Users of a hand gauge change its coin cell without tools, through an opening that this part closes by sliding in from the head's end. With the opening's inner end and the cell's top face as datums, the seat is 16.5 mm wide with undercuts 0.6 mm deep and 0.8 mm high along both sides from 2.1 mm on, runs to the head's slanting end, about 13 mm along on one side and 15.5 mm on the other, and has a 1 mm deep catch pocket whose outer wall is at 13.7 mm, spanning 1 to 5 mm from centre on the longer side. The cell, centred at 6.5 mm, is pushed up with about 1 N and must be held level with the datum, while the outside should continue the head's arch, 1.8 mm high at the middle with a 100 mm radius. It must not open in a pocket, yet yield to a thumb; 4,000 a year.

The lid has to spring over its own catch, so it is moulded in ABS and hollowed to a 1 mm roof inside a 1.4 mm rim. A 4 mm pad left in the hollow holds the cell down.

It is 16.3 mm wide, with 0.1 mm of play a side. Dovetail tongues 0.6 mm wide run along both edges and resist the cell's push.

The catch is a barb 0.45 mm high and 3 mm wide. Both flanks slope at about 37°, so it rides into the pocket and out again without a tool. Opening is estimated at about 21 N at the thumb, to be tested.

For grip, two ribs stand 0.5 mm proud at the middle and fade into the arch near the edges. A raised triangle, 0.4 mm high, marks the lid. Opening by thumb alone means that it is not child-proof, so the product needs a coin-cell warning.

The model, in FreeCAD:

```python
"""Battery lid.

x runs toward the head's end, from 46.5 mm before the opening's inner end; z runs up from 7.4 mm below the cell's top face.
y is from the opening's middle, with the longer side at -y.
"""

import math

import FreeCAD as App
import Part
from FreeCAD import Vector

SLIDER_L = 43.2
HEAD_END = Part.Circle(Vector(62.3, -13.2, 0), Vector(61.2, -0.5, 0), Vector(57.6, 14.5, 0))
CROWN_R, CASE_EDGE, DRAFT = 100, 1.2, 1
CASE_H = 9.2
LID_X, LID_W, LID_R, LID_Z = 46.6, 16.3, 2, 7.4
RIB_XS, RIB_W, RIB_H, RIB_ARC = (48.8, 52.2), 1.8, 0.5, 38
ARROW_X, ARROW_R, ARROW_LINE, ARROW_H = 55.6, 3.2, 0.8, 0.4
TONGUE_W, TONGUE_H, TONGUE_LAND = 0.6, 0.7, 0.4
BARB_X, BARB_Y, BARB_L, BARB_W, BARB_H = 59.6, -3, 1.2, 3, 0.45  # ramped both ways, so that a thumb opens it
LID_T, LID_RIM, LID_PAD = 1, 1.4, 4
CELL_X = 52.9


def prism(points, direction):
    return Part.Face(Part.makePolygon(points + points[:1])).extrude(direction)


def rounded_box(x, width, radius):
    """Box from x toward the head's end and up from the lid's underside, with its upright edges rounded."""
    box = Part.makeBox(SLIDER_L, width, CASE_H, Vector(x, -width / 2, LID_Z))
    return box.makeFillet(radius, [e for e in box.Edges if e.BoundBox.ZLength > CASE_H / 2])


def crown(rise=0):
    """All that lies under the head's arched face."""
    cylinder = Part.makeCylinder(CROWN_R + rise, 2 * CROWN_R, Vector(0, 0, -CROWN_R))
    return cylinder.rotated(Vector(0, 0, 0), Vector(0, 1, 0), 90).translated(Vector(0, 0, CASE_H - CROWN_R))


def case_body():
    """Housing and lid as one solid form, as far as the lid reaches."""
    height = CASE_H + 1
    end_r = HEAD_END.Radius
    end = Part.makeCone(end_r, end_r - height * math.tan(math.radians(DRAFT)), height, HEAD_END.Center)
    width = LID_W + 2 * LID_R
    block = Part.makeBox(SLIDER_L, width, height, Vector(LID_X - LID_R, -width / 2, 0))
    body = block.common(end).common(crown())
    end_edge = [e for e in body.Edges if e.BoundBox.ZMin > LID_Z and e.BoundBox.XMin > LID_X]
    return body.makeFillet(CASE_EDGE, end_edge)


def lid_seat():
    """The lid's plan and its dovetail tongues, running out past the housing's end."""
    edge, tip = LID_W / 2, LID_W / 2 + TONGUE_W
    side = [(tip, LID_Z), (tip, LID_Z + TONGUE_LAND), (edge, LID_Z + TONGUE_H)]
    profile = side + [(-y, z) for y, z in reversed(side)]
    tongues = prism([Vector(LID_X + LID_R, y, z) for y, z in profile], Vector(SLIDER_L, 0, 0))
    return rounded_box(LID_X, LID_W, LID_R).fuse(tongues).removeSplitter()


def lid_hollow():
    """Thins the lid so that it springs over its catch; a pad stays to hold the cell down."""
    room = rounded_box(LID_X + LID_RIM, LID_W - 2 * LID_RIM, LID_T)
    pad = Part.makeCylinder(LID_PAD / 2, 2 * CASE_H, Vector(CELL_X, 0, 0))
    end = Part.makeCylinder(HEAD_END.Radius - LID_RIM, CASE_H, HEAD_END.Center)
    return room.common(end).cut(pad).common(crown(-LID_T))


def triangle(radius):
    corners = [
        Vector(ARROW_X + radius * math.cos(math.radians(a)), radius * math.sin(math.radians(a)), LID_Z)
        for a in (0, 120, 240)
    ]
    return prism(corners, Vector(0, 0, CASE_H))


arrow = triangle(ARROW_R).cut(triangle(ARROW_R - 2 * ARROW_LINE)).common(crown(ARROW_H))

# grip ribs fade into the crown
rib_z = CASE_H + RIB_H - RIB_ARC
ribs = []
for x in RIB_XS:
    section = Part.makeCircle(RIB_W / 2, Vector(x, RIB_ARC - RIB_W / 2, rib_z))
    ribs.append(Part.Face(Part.Wire(section)).revolve(Vector(0, 0, rib_z), Vector(1, 0, 0), 360))

barb_profile = [(-BARB_L / 2, 0), (0, -BARB_H), (BARB_L / 2, 0), (BARB_L / 2, LID_T), (-BARB_L / 2, LID_T)]
barb = prism(
    [Vector(BARB_X + x, BARB_Y - BARB_W / 2, LID_Z + z) for x, z in barb_profile],
    Vector(0, BARB_W, 0),
)

lid = case_body().fuse(arrow)
for rib in ribs:
    lid = lid.fuse(rib)
lid = lid.common(lid_seat()).cut(lid_hollow()).fuse(barb).removeSplitter()

result = lid
Part.show(result)
```
